A child folds the arms of a toy drone by hand, and each arm must click and stay at both ends of its swing. This spring does that, one per arm, 200,000 a year.

Take the middle of the locating pin as datum, on the bed's surface, x toward the hinge.
- Pin: 3.1 mm across. The bed ends at x = 5.1; beyond it the floor lies 1.1 mm lower.
- Hinge axis: upright, at x = 26.5, with a fixed sleeve of 5.7 mm radius round it.
- The arm's underside passes 1.8 mm above the bed. It has radial notches 0.85 mm deep with 45° flanks and a 0.3 mm wide bottom, from 5.9 to 9.5 mm off the axis.
- Guides stand 9.2 mm apart at the end of the bed, and a stop 3.1 mm behind the pin.
- A fixed foot, 1 mm wide and 1.5 mm above the bed, holds the spring down from the pin to the bed's end.
- One rotor can twist the arm with 0.013 N m; hold at least three times that. Release below 0.2 N m.
- No rattle when seated, and no set after long storage.

A flat leaf with a nose on its end fits the low space, and acetal makes a good moulded spring that slides well on the arm. It is gated at the root, so the melt runs along the leaf.

The leaf is 9 mm wide and 1.5 mm thick. Bent, it slopes down toward the hinge, so the nose bears at its far end, 12.2 mm from the bed's edge. With a modulus of 2,700 MPa that is 11.3 N/mm. Leaving the notch takes 0.85 mm, so 9.6 N. On 45° flanks, 9.2 mm from the axis, this gives 9.6 × 9.2 = 88 N mm, or 0.09 N m before friction: over six times the rotor's twist. With a friction coefficient of 0.2 on the flanks it is 88 × 1.2 / 0.8 = 132 N mm, or 0.13 N m, which leaves 0.07 N m for rubbing at the pivot. Strain is about 1.3%.

The nose's flat top is 0.9 mm wide, more than the notch's bottom. It therefore wedges on the flanks 0.3 mm before the bottom and stays loaded with 3.4 N, which stops rattle. Acetal slackens under a lasting load: after long storage about half of this is left, 1.7 N. So the leaf takes a set of up to 0.15 mm, and the need for no set is missed. The arm still cannot rattle, and leaving the notch still takes 9.6 − 1.7 = 7.9 N, or 0.07 N m before friction.

To take no set, the leaf must become hard-rolled stainless spring strip, 9 mm wide and 0.35 mm thick. Acetal is moulded round it, and through holes in it, only at the root, as far as the bed's edge, and at the nose, both to the present outline. With a modulus of 190,000 MPa that is 10.1 N/mm: 3.0 N when seated, and 8.6 N to leave the notch, or 0.08 N m before friction and 0.12 N m with it. The strip is then stressed to 570 MPa, and it yields only above 1,000 MPa.

As the nose dips, the tip dips further. A bevel of 4 × 0.4 mm under it raises the room there to 1.5 mm.

CAD program (build123d, mm):

```python
"""Detent."""

import math
from build123d import *

DRAFT = 1.0
ARM_Z = 43.0  # middle plane of the arm above the ground
DECK_Z = 35.0  # level above the ground from which ARM_RISE and BASE_HIGH count; the spring's own z = 0 is the bed's surface
HINGE_X = 37.0
ARM_RISE = ARM_Z - DECK_Z
ARM_HALF_HIGH = 4.0
BASE_HIGH = 3.7
BEAM_SCREW_X = 10.5
SPIGOT_D = 3.1
DETENT_TAIL = 3.0
DETENT_HALF = 4.5
DETENT_T = 1.5
DETENT_NOSE = (6.2, 9.2)
NOTCH_DEEP = 0.85
DETENT_PRELOAD = 0.3
DETENT_RELIEF = (4.0, 0.4)  # length and rise of the bevel under the tip, which keeps it off the floor while the nose is out of its notch


def outline(*points):
    return Face(Wire.make_polygon([(x, y, 0) for x, y in points]))


def oblong(x0, x1, y0, y1, r=0):
    face = outline((x0, y0), (x1, y0), (x1, y1), (x0, y1))
    return face.fillet_2d(r, face.vertices()) if r else face


def prism(sketch, z0, z1, mode=Mode.ADD, on=Plane.XY, draft=DRAFT, edge=0):
    """Extrudes the sketch from z0 to z1 of the plane, narrowing by the draft on the way; edge rounds the far rim."""
    for face in sketch.faces():
        face, way = face if face.normal_at().Z > 0 else -face, (0, 0, abs(z1 - z0))
        solid = Solid.extrude_taper(face, way, draft) if draft else Solid.extrude(face, way)
        if edge:
            solid = solid.fillet(edge, solid.faces().sort_by(Axis.Z)[-1].edges())
        add(on.offset(z0).location * (solid if z1 > z0 else solid.mirror(Plane.XY)), mode=mode)


def posts(places, z0, z1, d, mode=Mode.ADD, on=Plane.XY, draft=DRAFT):
    """Round bosses or cored holes, d across at z0 and narrowing toward z1."""
    high = abs(z1 - z0)
    tip = d / 2 - high * math.tan(math.radians(draft))
    across = on.x_dir * 0.8 + on.y_dir * 0.6  # keeps the round face's seam clear of ribs and walls
    for x, y in places:
        foot = Plane(on.from_local_coords((x, y, z0)), across, on.z_dir * (z1 - z0))
        add(Solid.make_cone(d / 2, tip, high, foot) if draft else Solid.make_cylinder(d / 2, high, foot), mode=mode)


def seat(places, z0, z1, d, on=Plane.XY, lead=0.3, mode=Mode.SUBTRACT, draft=0):
    """A round seat with a lead-in chamfer at its mouth, z0."""
    posts(places, z0, z1, d, mode, on, draft)
    posts(places, z0, z0 + math.copysign(lead, z1 - z0), d + lead * 2 * math.tan(math.radians(30)), mode, on, 30)


def ridge(half_top, z_top, high):
    """The section of the detent's nose and of the notches that it drops into, with flanks at 45 degrees."""
    return outline((-half_top - high, z_top - high), (half_top + high, z_top - high), (half_top, z_top), (-half_top, z_top))


tip, heel = (HINGE_X - BEAM_SCREW_X - r for r in DETENT_NOSE)
high = ARM_RISE - ARM_HALF_HIGH + NOTCH_DEEP - BASE_HIGH
run, rise = DETENT_RELIEF
with BuildPart() as detent:
    prism(oblong(-DETENT_TAIL, tip, -DETENT_HALF, DETENT_HALF, 0.8), 0, DETENT_T, draft=0)
    prism(ridge(0.15 + DETENT_PRELOAD, DETENT_T + high, high), heel, tip, on=Plane.YZ, draft=0)
    prism(outline((tip - run, 0), (tip, 0), (tip, rise)), -DETENT_HALF, DETENT_HALF, Mode.SUBTRACT, Plane.XZ, 0)
    seat([(0, 0)], DETENT_T, 0, SPIGOT_D + 0.1)

result = detent.part
```
